- Where a flat servo lead leaves its case, this part keeps the wires off the plastic edge and takes small tugs when the owner plugs it in.
- Lead: three round cores side by side, 3.9 × 1.3 mm.
- Opening: a notch 5.6 mm wide and 3 mm high in a 1.2 mm wall, open at the top until the next case part closes it.
- Inside, the notch stands on the case floor, and wall and floor meet in a 0.6 mm radius.
- The part is threaded on the lead, then drops into the notch from above.
- Grease may reach it from inside; no rain.
- Quantity: 2,000 a year.

It must grip the lead, stay in the wall and drop in from above. Nitrile rubber does the first and resists grease, and moulding gives the shape in one shot.

The slot for the lead is 3.7 × 1.1 mm, 0.2 mm under the lead each way, so the rubber squeezes it. The body fills the notch, 5.6 × 3 mm, and is 1.25 mm long for the 1.2 mm wall.

Outside, a tapered nose overlaps the opening by 0.25 mm all round and supports the lead for 1.6 mm. Inside, a 1 mm flange has ears that reach 1 mm past the notch on both sides, so a tug outward pulls them against the wall. The flange is no taller than the notch, or it would not go down to the floor. Its edges against the wall are chamfered 0.6 mm to clear the case's round corner, whichever way up it is fitted.

The model, in FreeCAD:

```python
"""Grommet. The lead runs along z; z = 0 is the case's outside."""

import math

import FreeCAD as App
import Part
from FreeCAD import Vector

LOWER_SEAM = 4.2
WALL = 1.2
CORNER_R = WALL / 2  # inside, where walls and floors meet
CORE_D = 1.3
NOTCH_W, NOTCH_H = 5.6, LOWER_SEAM - WALL
GROMMET_NOSE, GROMMET_LIP, GROMMET_FLANGE, GROMMET_R = 1.6, 0.25, 1, 0.8
LEAD_SQUEEZE = 0.2  # the grommet grips the lead


def rounded_rectangle(length, width, radius, z):
    x, y = length / 2 - radius, width / 2 - radius
    axis = Vector(0, 0, 1)
    return Part.Wire([
        Part.makeLine(Vector(x + radius, -y, z), Vector(x + radius, y, z)),
        Part.makeCircle(radius, Vector(x, y, z), axis, 0, 90),
        Part.makeLine(Vector(x, y + radius, z), Vector(-x, y + radius, z)),
        Part.makeCircle(radius, Vector(-x, y, z), axis, 90, 180),
        Part.makeLine(Vector(-x - radius, y, z), Vector(-x - radius, -y, z)),
        Part.makeCircle(radius, Vector(-x, -y, z), axis, 180, 270),
        Part.makeLine(Vector(-x, -y - radius, z), Vector(x, -y - radius, z)),
        Part.makeCircle(radius, Vector(x, -y, z), axis, 270, 360),
    ])


def lead_slot(z):
    r = (CORE_D - LEAD_SQUEEZE) / 2
    y = (3 * CORE_D - LEAD_SQUEEZE) / 2 - r
    axis = Vector(0, 0, 1)
    return Part.Face(Part.Wire([
        Part.makeLine(Vector(r, -y, z), Vector(r, y, z)),
        Part.makeCircle(r, Vector(0, y, z), axis, 0, 180),
        Part.makeLine(Vector(-r, y, z), Vector(-r, -y, z)),
        Part.makeCircle(r, Vector(0, -y, z), axis, 180, 360),
    ]))


length, width = NOTCH_H + 2 * GROMMET_LIP, NOTCH_W + 2 * GROMMET_LIP
inset = GROMMET_NOSE * math.tan(math.radians(9))
nose = Part.makeLoft([
    rounded_rectangle(length, width, GROMMET_R, 0),
    rounded_rectangle(length - 2 * inset, width - 2 * inset, GROMMET_R - inset, GROMMET_NOSE),
], True, True)
top_edges = [e for e in nose.Edges if abs(e.CenterOfMass.z - GROMMET_NOSE) < 1e-4]
nose = nose.makeFillet(GROMMET_R / 2, top_edges)

depth = WALL + 0.05 + GROMMET_FLANGE
neck = Part.makeBox(NOTCH_H, NOTCH_W, depth, Vector(-NOTCH_H / 2, -NOTCH_W / 2, -depth))

# its ears clear the bottom cover's round corner, either way up
x, y = NOTCH_H / 2, NOTCH_W / 2 + GROMMET_FLANGE
flange_top = -WALL - 0.05
flange = Part.Face(Part.makePolygon([
    Vector(-x, -y, -depth),
    Vector(x, -y, -depth),
    Vector(x, -y, flange_top - CORNER_R),
    Vector(x - CORNER_R, -y, flange_top),
    Vector(-x + CORNER_R, -y, flange_top),
    Vector(-x, -y, flange_top - CORNER_R),
    Vector(-x, -y, -depth),
])).extrude(Vector(0, 2 * y, 0))

grommet = neck.fuse(flange).removeSplitter().fuse(nose)
grommet = grommet.cut(lead_slot(-NOTCH_W).extrude(Vector(0, 0, 2 * NOTCH_W)))

result = grommet.removeSplitter()
Part.show(result)
```
